- Seals the joint between a drawer's box and its lift-on top, so that spilled buffer cannot reach the UV lamp inside.
- Datum: the outline of the top, 291.8 mm wide and 232.5 mm front to back. The part is fixed to its underside before assembly.
- Below it: the rims of four walls, each 1.5 mm thick and level all round. Their outer faces lie 1 mm inside the outline at the sides and rear, and flush with it at the front.
- Under the top, along each side, a rail 200 mm long is welded on. Its outer face stands 0.3 mm inside the wall, and its upper edge is rounded to a radius of 3 mm.
- The gap between rims and top is 2 mm once the top is screwed down. The top's height is set by the glass's bed and not by this joint, so the part has to give way easily.
- Ahead of the front wall is a slot that must stay clear.
- Wetted by running buffer, water and 70% ethanol; rooms at 10 to 35 °C.
- One per instrument, 800 a year.

Closed-cell EPDM foam suits this joint: it soaks up no buffer, stands ethanol, and is soft enough for the glass's bed to decide how low the top sits. It is 3 mm thick and is squeezed to 2 mm, by a third, which takes up small differences in the height of the rims.

The gasket is one closed ring, die-cut from self-adhesive sheet. Four strips would save material but leave a joint at each corner, where the spill would get in.

Its outside follows the top's outline, so it is easily placed and does not reach into the slot at the front. The band is 3 mm wide, twice the thickness of the walls. At the sides and rear it covers the rim with 1 mm to spare outside and 0.5 mm inside; at the front all 1.5 mm of spare width lies inside. The rails' rounded edges make room for the 0.5 mm: at the squeezed foam's lower face, 2 mm below the top, they are still 0.47 mm from the walls, so the foam barely touches them.

CAD program (build123d, mm):

```python
"""Frame gasket."""

from build123d import *

CUT = Mode.SUBTRACT
BOX_X = 158
SLIDE_W = 13.1
DRAWER_X = BOX_X - SLIDE_W
DRAWER_Y = (11.5, 248)
SLOT = 5  # ahead of the box's front wall; it must stay clear
EAVE = 1
RIM_SEAL_T = 3
DRAWER_TOP = (2 * (DRAWER_X + EAVE), DRAWER_Y[1] + EAVE - DRAWER_Y[0] - SLOT)


def plate(w, h, t, r=0, z=0, draft=0):
    with BuildPart() as slab:
        with BuildSketch(Plane.XY.offset(z)):
            RectangleRounded(w, h, r) if r else Rectangle(w, h)
        extrude(amount=t, taper=draft)
    return slab.part


def ring(w, h, band, t, r):
    with BuildPart() as seal:
        add(plate(w, h, t, r))
        add(plate(w - 2 * band, h - 2 * band, t, 2), mode=CUT)
    return seal.part


result = ring(*DRAWER_TOP, RIM_SEAL_T, RIM_SEAL_T, 1)
```
